The nose closes the gearbox at the front of a robot's elbow housing and carries the rolling forearm, under up to 280 N·m of bending and in overspray. From the joint face and forearm axis as datum (y left, z up, mm), the housing has M6 threads at (0, 68), (58, 52), (86, −38), (−52, −72), (−64, 0) and (−50, 52) and 5 mm dowels at (30, 62) and (−60, −40); the forearm runs in a 58 × 7 bearing from 46.5 and an 80 × 13 one from 149, with an 85 × 8 oil seal behind the front face at 173; the 98 mm forearm skin begins at 174. Two layshafts at (0, −53.3) and (40.4, −38.5) end in 32 × 10.75 and 22 × 6 bearings from 46, gears reach 42 from the axis up to 43 deep and 35 round each layshaft up to 24 deep, the 28.5 mm pinion at (0, −53.3) ends 44 deep, a 15 mm motor pinion at (54, 0) ends 11 deep, and 1,500 are needed a year. The gearbox is filled through an M10 oil plug in the nose, and a notch on top of the nose's front edge faces the forearm's zero mark.

This part hangs far out on the arm, so it is aluminium A356. Between the two forearm bearings the bore opens to 86 mm behind a 74 mm cast mouth. A solid steel core could not be drawn out of that, so the nose is sand-cast round a sand core.

The neck tapers from 105 to 99 mm outside, close to the forearm's 98 mm, with walls of about 9 mm between the bearings and 7 mm round the seal. At its thinnest between the bearings, 101 over 84 mm, 280 N·m bends it with about 5 MPa; stiffness and seat support set the wall, not strength.

The gear room follows the gears in two steps, 27 and 46 mm deep. Layshaft seats are 1 mm deeper than their bearings for a shim ring. One dowel hole is round and the other a slot pointing at it, so the pair locates without fighting over its spacing. The six M6 screws grip 30 mm, and their heads lie in cast notches open to the outside. A flat-faced bulge stands beside the neck.

The part in CadQuery (millimetres):

```python
"""Nose. x runs forward along the forearm's axis, from the elbow's axis; the joint face is at x = 141."""

import math
import cadquery as cq

STOCK = 3  # machining stock on castings
DRAFT = 1.5
SEAT_FITS = {25: 0.01, 60: 0.02, 85: 0.03, 105: 0.05, 180: 0.03}  # how far a seat is bored under its bearing's outside, up to that size; the nose's seats are M7 and N7
DOWEL_PLAY, DOWEL_TRAVEL = 0.02, 0.5  # in the piece that is set on the dowels; and either way along a slot
SHIM = 0.5  # nominal; each is picked at assembly
BACKING = 1  # the shim ring behind each outer ring of a layshaft
MARK_WIDTH, MARK_DEPTH = 4, 1.5  # two notches face each other across each joint at its zero
CLEARANCE = {6: 6.6}


def across(x):
    """The end view (y, z) at x; it faces forward."""
    return cq.Workplane("YZ", origin=(x, 0, 0))


def polar(radius, angle, centre=(0, 0)):
    return centre[0] + radius * math.cos(math.radians(angle)), centre[1] + radius * math.sin(math.radians(angle))


def corners(u0, u1, v0, v1):
    return [(u1, v1), (u0, v1), (u0, v0), (u1, v0)]


def oblong(u0, u1, v0, v1, radius):
    return [(u, v, radius) for u, v in corners(u0 + radius, u1 - radius, v0 + radius, v1 - radius)]


CENTRE = (0, 0)
BEARINGS = {  # bore, outside, width
    "30201": (12, 32, 10.75), "71911": (55, 80, 13), "71809": (45, 58, 7), "71900": (10, 22, 6)}
CAGE_ROOM = {"30201": (27, 2)}  # behind the outer ring of a roller bearing: the abutment's bore, and how deep it is free
SEALS = {65: (85, 8)}  # shaft: outside, width; all hold oil, and have a garter spring


def seat_d(bearing):
    outside = BEARINGS[bearing][1]
    return outside - next(fit for size, fit in SEAT_FITS.items() if outside < size)


ROLL_PAIRS = [(1.5, 54, 17), (1, 68, 18), (0.8, 85, 17)]  # module, teeth of the wheel and of the pinion
ROLL_OUTPUT_Z0, ROLL_ROOM = 27, 46


def shaft_centres(pairs, angles):
    """Third shaft, second shaft and motor, each at its centre distance from the one before."""
    centres = [(0, 0)]
    for (module, wheel, pinion), angle in zip(pairs, angles):
        centres.append(polar(module * (wheel + pinion) / 2, angle, centres[-1]))
    return centres[1:]


NOSE_FACE = 141
THIRD, SECOND, INPUT = shaft_centres(ROLL_PAIRS, (-90, 20, 70))
ELBOW_PLANE = cq.Plane((0, 0, 0), (1, 0, 0), (0, 1, 0))
ELBOW_PARTING = -10


def elbow_rows(*rows):
    """Each row: x, top, bottom, right, left, fullness on the left and on the right."""
    return [(x, -top, -bottom, right, left, n_left, n_right, ELBOW_PARTING) for x, top, bottom, right, left, n_left, n_right in rows]


NOSE_ROWS = elbow_rows((130, 86, -101, -81, 105, 3.5, 3.5), (166, 80, -98, -76, 100, 3.5, 3.5), (192, 70, -88, -68, 76, 3.2, 3.2), (204, 58, -76, -57, 60, 2.6, 2.6))
NOSE_ROOM = [(0, 0, 46), (*THIRD, 38), (*SECOND, 38), (*INPUT, 14)]
NOSE_DEEP_ROOM = [(0, 0, 45), (*THIRD, 22), (*SECOND, 17)]
NOSE_SCREWS, NOSE_GRIP = [(0, 68), (58, 52), (86, -38), (-52, -72), (-64, 0), (-50, 52)], 30
NOSE_DOWELS, NOSE_DOWEL = [(30, 62), (-60, -40)], (5, 12)
NOSE_PLUG, NOSE_PLUG_X = (66, -22), 186
NOSE_BULGE, NOSE_BULGE_X = oblong(40, 100, -31, 54, 10), 201  # over the pinion of motor 4, with a flat sloping face
NOSE_SLOPE = cq.Plane((180, 94, 0), (0, 0, 1), (1, 1, 0))
SEAM, NOSE_D = 314, (105, 99)
SPINDLE_END, FRONT_BEARING_X, FOREARM_TRACK = NOSE_FACE + ROLL_ROOM, 290, 65


def tangents(outline):
    """For each circle of an outline: where the line meets it, the middle of its arc, and where the line leaves it."""
    normals = []
    for (u0, v0, r0), (u1, v1, r1) in zip(outline, outline[1:] + outline[:1]):
        normals.append(math.degrees(math.atan2(v1 - v0, u1 - u0) - math.acos((r0 - r1) / math.hypot(u1 - u0, v1 - v0))))
    arcs = []
    for (u, v, r), meets, leaves in zip(outline, normals[-1:] + normals, normals):
        sweep = (leaves - meets) % 360
        arcs.append([polar(r, meets + sweep * share, (u, v)) for share in (0, 0.5, 1)])
    return arcs


def drafted(x, outline, height, edge=0, draft=DRAFT):
    """A cast pad or pocket: it narrows from x to its height, and its far edge is rounded."""
    arcs = tangents(outline)
    path = across(x).moveTo(*arcs[0][0])
    for arc, following in zip(arcs, arcs[1:] + arcs[:1]):
        path = path.threePointArc(arc[1], arc[2]).lineTo(*following[0])
    pad = path.close().extrude(height, taper=draft)
    return pad.faces(">X").edges().fillet(edge) if edge else pad


def turned(profile, origin=(0, 0, 0)):
    """Revolves a profile of (diameter, x) about the forward axis through the origin."""
    points = [(x, d / 2) for d, x in profile]
    return cq.Workplane("XY", origin=origin).polyline(points).close().revolve(360, (0, 0), (1, 0))


def seat(x, spot, d, depth):
    """A fine bore with a lead-in; its mouth is at x, and it runs aft if depth is negative."""
    lead_in = math.copysign(0.3, depth)
    return turned([(0, 0), (d + 0.6, 0), (d, lead_in), (d, depth), (0, depth)], (x, *spot))


def bored(x, spots, d, depth):
    """Plain bores from x."""
    return across(x).pushPoints(spots).circle(d / 2).extrude(depth)


def section(x, y0, y1, z0, z1, n_above, n_below, mid, slope):
    """The outline across x: y0 to y1 wide at height mid, z0 to z1 high, with its fullness above and below."""
    y, half, edges = (y0 + y1) / 2, (y1 - y0) / 2, []
    for high, power in zip((z1 - mid, z0 - mid), (n_above, n_below)):
        lean = min(slope * abs(high), 0.6 * half)
        turns = [k * math.pi / 400 for k in range(401)]
        rise = [abs(math.sin(t)) ** (2 / power) if 0 < k < 400 else 0 for k, t in enumerate(turns)]
        fine = [cq.Vector(x, y + (half - lean * r) * math.copysign(abs(math.cos(t)) ** (2 / power), math.cos(t)), mid + high * r) for t, r in zip(turns, rise)]
        run = [0]
        for a, b in zip(fine, fine[1:]):
            run.append(run[-1] + (b - a).Length)
        points = [fine[0]]
        for k in range(1, 12):
            s = run[-1] * k / 12
            i = sum(length <= s for length in run) - 1
            points.append(fine[i] + (fine[i + 1] - fine[i]) * ((s - run[i]) / (run[i + 1] - run[i])))
        points.append(fine[-1])
        ways = [cq.Vector(0, -lean, way * high).normalized() * (run[-1] / 12) for way in (1, -1)]
        edges.append(cq.Edge.makeSpline(points, tangents=ways, parameters=list(range(13)), scale=False))
    return cq.Wire.assembleEdges(edges)


def even(rows):
    """Rows at even steps, on curves that pass through the given ones and never overshoot them."""
    steps = [math.hypot(b[0] - a[0], max(abs(v - u) for u, v in zip(a[1:5], b[1:5]))) for a, b in zip(rows, rows[1:])]
    rates = [[(v - u) / h for u, v in zip(a, b)] for a, b, h in zip(rows, rows[1:], steps)]
    slopes = [rates[0], *([2 * p * q / (p + q) if p * q > 0 else 0 for p, q in zip(a, b)] for a, b in zip(rates, rates[1:])), rates[-1]]
    result, count = [], min(max(round(sum(steps) / 15), 12), 48)
    for i in range(count):
        s, k = i * sum(steps) / (count - 1), 0
        while k < len(steps) - 1 and s > steps[k]:
            s, k = s - steps[k], k + 1
        t, h = s / steps[k], steps[k]
        result.append([(1 + 2 * t) * (1 - t) ** 2 * a + t * (1 - t) ** 2 * h * p + t * t * (3 - 2 * t) * b + t * t * (t - 1) * h * q
                       for a, b, p, q in zip(rows[k], rows[k + 1], slopes[k], slopes[k + 1])])
    return result


def sculpted(rows, plane):
    """A smooth solid along the plane's x through rows (x, y0, y1, z0, z1, fullness, parting), drafted from its parting."""
    solid = cq.Solid.makeLoft([section(*row, math.tan(math.radians(2))) for row in even(rows)])
    return cq.Workplane(obj=solid.moved(cq.Location(plane)))


NOTCH_REACH = 1.3
NOSE_NOTCHES = [((y, z), (NOTCH_REACH * y, NOTCH_REACH * z)) for y, z in NOSE_SCREWS]


def nose_bulge():
    start = NOSE_ROWS[0][0] + 1
    return (
        drafted(start, NOSE_BULGE, NOSE_BULGE_X - start)
        .cut(cq.Workplane(NOSE_SLOPE).rect(400, 400).extrude(100))
        .edges()
        .filter(lambda edge: edge.BoundingBox().xmin > NOSE_FACE)
        .fillet(4)
    )


def nose_outside():
    casting = sculpted(NOSE_ROWS, ELBOW_PLANE).union(nose_bulge())
    casting = casting.cut(across(NOSE_FACE).rect(400, 400).extrude(-20))  # joint face
    # Room for the screws' heads, each open toward its mouth
    for screw, mouth in NOSE_NOTCHES:
        casting = casting.cut(drafted(NOSE_FACE + NOSE_GRIP + 1.5, [(*screw, 6.5), (*mouth, 9)], 35, 0, -DRAFT))
    return casting.union(turned([(0, 195), (NOSE_D[0] + 6, 195), (NOSE_D[0] + 5, 204), (NOSE_D[0], 210), (NOSE_D[1], SEAM + STOCK), (0, SEAM + STOCK)]))


def nose_room():
    mouth = NOSE_FACE - STOCK
    return (
        drafted(mouth, NOSE_ROOM, ROLL_OUTPUT_Z0 + STOCK, 2)
        .union(drafted(mouth, NOSE_DEEP_ROOM, ROLL_ROOM + STOCK, 1.5))
        .union(turned([(0, 180), (53, 180), (53, 201), (62, 208), (86, 222), (84, 274), (74, 283), (74, SEAM + STOCK), (0, SEAM + STOCK)]))
    )


nose = nose_outside().cut(nose_room())

# seam
nose = nose.cut(across(SEAM).rect(400, 400).extrude(STOCK + 1))

# bearings of the spindle and the layshafts
cage_bore, cage_depth = CAGE_ROOM["30201"]
nose = (
    nose.cut(seat(SPINDLE_END, CENTRE, seat_d("71809"), BEARINGS["71809"][2] + SHIM))
    .cut(seat(SPINDLE_END, THIRD, seat_d("30201"), BEARINGS["30201"][2] + BACKING))
    .cut(bored(SPINDLE_END, [THIRD], cage_bore, BEARINGS["30201"][2] + cage_depth))
    .cut(seat(SPINDLE_END, SECOND, seat_d("71900"), BEARINGS["71900"][2] + BACKING))
)

# The first dowel places a piece, in a round hole. The second only keeps it from turning, in a slot that points at the first.
first, second = NOSE_DOWELS
dowel_d, dowel_depth = NOSE_DOWEL[0] + DOWEL_PLAY, NOSE_DOWEL[1] / 2 + 1
dowel_angle = math.degrees(math.atan2(first[1] - second[1], first[0] - second[0]))
nose = nose.cut(seat(NOSE_FACE, first, dowel_d, dowel_depth)).cut(
    across(NOSE_FACE + dowel_depth)
    .center(*second)
    .slot2D(2 * DOWEL_TRAVEL + dowel_d, dowel_d, dowel_angle)
    .extrude(-dowel_depth - 1)
)

# nose screws and their faces
nose = nose.cut(bored(NOSE_FACE, NOSE_SCREWS, CLEARANCE[6], NOSE_GRIP)).cut(bored(NOSE_FACE + NOSE_GRIP, NOSE_SCREWS, 11, 2))

# lip seal and front bearing
nose = nose.cut(seat(SEAM, CENTRE, SEALS[FOREARM_TRACK][0], -9)).cut(seat(SEAM - 9, CENTRE, seat_d("71911"), FRONT_BEARING_X - (SEAM - 9)))

# mark
nose = nose.cut(
    cq.Workplane("XY", origin=(SEAM - 6 + 10 / 2, 0, NOSE_D[1] / 2 - MARK_DEPTH))
    .slot2D(10 + MARK_WIDTH, MARK_WIDTH)
    .extrude(MARK_DEPTH + 1)
)

# oil plug and its face
nose = nose.cut(bored(NOSE_PLUG_X, [NOSE_PLUG], 18, 19)).cut(bored(NOSE_PLUG_X, [NOSE_PLUG], 10, -(NOSE_PLUG_X - NOSE_FACE - ROLL_OUTPUT_Z0 + 1)))

result = nose
```
